A drone's 570 g battery slides in from the tail and must click home. A finger then releases it and draws it out. Please design the catch that rides in the pack's hollow tail cap.

Datum: top middle of the pack's rear wall, y down, z rearward.

- Guide ribs stand 22.4 mm apart. From y = 8.5 to 17.3 they are relieved to z = 3.3, out to x = ±14.
- A cross rib at y = 36.6 to 37.9 starts at z = 3.3 and keeps the catch's lower end on the wall.
- The cap is 13 mm deep, open to the finger over 22 mm from y = 8.8 to 35.8.
- Its lower wall's inside is at y = 39.5, with a notch at least 10.4 mm wide; the pack's underside is at y = 40.8.
- Three ribs on the aircraft, 1.2 mm wide at x = 0 and ±3.4, start at y = 41 and face the pack at z = 3.2.
- A 4.6 mm spring pushes down at y = 11 with 3.6 N. Travel is 2.2 mm up.

A hard landing may throw 30 N rearward. Outdoor dust; 60,000 a year.

Acetal slides on the plastic guides without grease, and one moulding can hold slider, barb and finger hook. The slider is 21.8 mm wide and 3 mm thick, with 0.3 mm of play to each guide.

The barb is 10 mm wide and ends at y = 42.5, so it overlaps the ribs by 1.5 mm. Lifting it 2.2 mm clears them by 0.7 mm. Its front is a ramp, so the pack pushes its own latch up on the way in. Meanwhile the ribs drag the slider back by its 0.2 mm of play. A barb as thick as the slider would then have its rear face at z = 3.3, 0.1 mm past the ribs' face, and might not click home. So below y = 40.8 the barb's rear face lies at z = 2.6 instead of 3.1; that leaves 0.4 mm for the spread in length of the 139 mm pack and its bay. In return, the latched pack can slide back 0.7 mm before the ribs hold it. At 30 N the three ribs bear on about 5.4 mm², or 5.6 MPa.

Two wings reach x = ±13.7 under the relieved ribs. They take the pull when the finger draws the pack, which would otherwise lift the slider off the wall. The finger tab stands out to z = 12.2, inside the cap, and ends in a lip 3.5 mm long. The opening below it gives the finger room and lets the mould's core form the lip's underside without a slide. The tab narrows by 0.5° toward its end, which under the lip would be an undercut of 0.06 mm for that core. There its lower face leans 3° the other way, and so do the core's flanks, which shut against the mould's other half. This thins the tab from 3 to 2.5 mm at its root.

The part in CadQuery (millimetres):

```python
"""Battery latch."""

import cadquery as cq

DRAFT = 1
BAY_Z = (-44.5, -2.4)
BAY_Y = (-57.5, 81.5)
BATTERY_WALL = 1.3
LID_T = 1.3
TAIL_Y = 94.5
HANDLE_HALF = 11


def block(xs, ys, z0, z1, draft=DRAFT):
    """A pad or pocket over xs and ys at z0 that narrows toward z1."""
    return (
        cq.Workplane("XY", origin=(sum(xs) / 2, sum(ys) / 2, z0))
        .rect(xs[1] - xs[0], ys[1] - ys[0])
        .extrude(z1 - z0, taper=draft)
    )


TAIL_HIGH = BAY_Z[1] - LID_T - BAY_Z[0]
TAIL_DEEP, SLIDER_T, SLIDER_TOP, BARB = TAIL_Y - BAY_Y[1], 3, 11, (5, 1.7)
WING, HOOK_LIP, GRIP_ROOM, TAB_END = (2.7, 6), (2, 3.5), (8.5, 19), TAIL_DEEP - 0.8  # the latch's wings

foot = TAIL_HIGH - BATTERY_WALL - 0.05
latch = block((-HANDLE_HALF + 0.1, HANDLE_HALF - 0.1), (SLIDER_TOP, foot), 0.1, SLIDER_T + 0.1, 0)
# Two wings run under the tail's ribs and take the pull on the hook
latch = latch.union(block((-HANDLE_HALF - WING[0], HANDLE_HALF + WING[0]), (SLIDER_TOP, SLIDER_TOP + WING[1]), 0.1, SLIDER_T + 0.1, 0))
# A finger lifts the tab, and draws the battery out by the lip behind which it hooks
latch = latch.union(block((-HANDLE_HALF + 0.1, HANDLE_HALF - 0.1), (SLIDER_TOP, SLIDER_TOP + 3), SLIDER_T + 0.1, TAB_END, 0.5))
# The finger's opening is also the way of the core that forms the lip's underside, so it narrows toward the lip
latch = latch.cut(block((-GRIP_ROOM[0], GRIP_ROOM[0]), (SLIDER_TOP + 2.3, SLIDER_TOP + GRIP_ROOM[1]), 0, TAB_END - HOOK_LIP[0], 3))
latch = latch.union(block((0.6 - GRIP_ROOM[0], GRIP_ROOM[0] - 0.6), (SLIDER_TOP + 2, SLIDER_TOP + 3 + HOOK_LIP[1]), TAB_END - HOOK_LIP[0], TAB_END))
# The barb's ramp rides over the aircraft's ribs as the battery goes in; its rear face is set forward, to drop in front of them though they drag the slider back
barb = (
    cq.Workplane("YZ")
    .polyline([
        (foot, 0.1),
        (TAIL_HIGH - 0.2, 0.1),
        (TAIL_HIGH + BARB[1], SLIDER_T - 0.8),
        (TAIL_HIGH + BARB[1], SLIDER_T - 0.4),
        (TAIL_HIGH, SLIDER_T - 0.4),
        (foot, SLIDER_T + 0.1),
    ])
    .close()
    .extrude(BARB[0], both=True)
)
latch = latch.union(barb)

result = latch
```
